Design the nozzle that guides shielding gas round the wire of a 350 A welding torch. It is a wearing part that is unscrewed by hand; new robots take 200 a year.

Zero is the shoulder of the ceramic bush that carries it. The bush is 26 mm in diameter behind the shoulder and has an M22 × 1.5 outside thread, 19 mm long, in front. Inside stand the live parts: a holder, 12.6 mm in diameter up to 42 mm, then the contact tip, 10 mm in diameter up to 56 mm and tapering to 6 mm at its end at 64 mm. Keep at least 3.5 mm from them all round, since spatter builds up there.

Gas flows at 15 litres a minute and should leave slowly and evenly. The front end sits in the arc's heat and spatter, and must reach into corners.

Heat decides the material: copper carries it back from the mouth, and a chrome-plated surface gives spatter less hold.

The nozzle is 66 mm long, so its mouth stands 2 mm in front of the contact tip and shelters it. The outside is 26 mm, flush with the bush, and narrows over the last 16 mm to 19 mm, to get into corners. The bore narrows with it, from 20.5 to 15 mm, which leaves a 2 mm wall at the mouth.

The bore clears the live holder by (20.5 − 12.6) / 2 = 3.9 mm, and the tip by (18.4 − 10) / 2 = 4.2 mm where its taper begins. At the mouth 15 litres a minute through 177 mm² leaves at about 1.4 m/s.

The M22 thread is cut 22 mm deep, 3 mm more than the bush's, so the nozzle closes on the shoulder. Everything is round, so it is turned from bar and tapped, then plated.

The model, in CadQuery:

```python
"""Gas nozzle. The bush's shoulder, the brief's zero, lies at z = 8 here; z runs toward the mouth."""

import cadquery as cq

TAP_DRILL = {22: 20.5}
LEAD_IN = 0.5

NOZZLE_SEAT = 8
NOZZLE_END = 74
NOZZLE_D = 26
TAPER_START = 58
MOUTH_OUTSIDE_D = 19
MOUTH_BORE_D = 15
THREAD_D = 22
THREAD_DEPTH = 22

# The (radius, z) corners, up the outside and back down the bore
profile = [
    (NOZZLE_D / 2 - LEAD_IN, NOZZLE_SEAT),
    (NOZZLE_D / 2, NOZZLE_SEAT + LEAD_IN),
    (NOZZLE_D / 2, TAPER_START),
    (MOUTH_OUTSIDE_D / 2, NOZZLE_END),
    (MOUTH_BORE_D / 2, NOZZLE_END),
    (TAP_DRILL[THREAD_D] / 2, TAPER_START),
    (TAP_DRILL[THREAD_D] / 2, NOZZLE_SEAT + THREAD_DEPTH),
    (THREAD_D / 2, NOZZLE_SEAT + THREAD_DEPTH),
    (THREAD_D / 2, NOZZLE_SEAT),
]

result = cq.Workplane("XZ").polyline(profile).close().revolve(360, (0, 0), (0, 1))
```
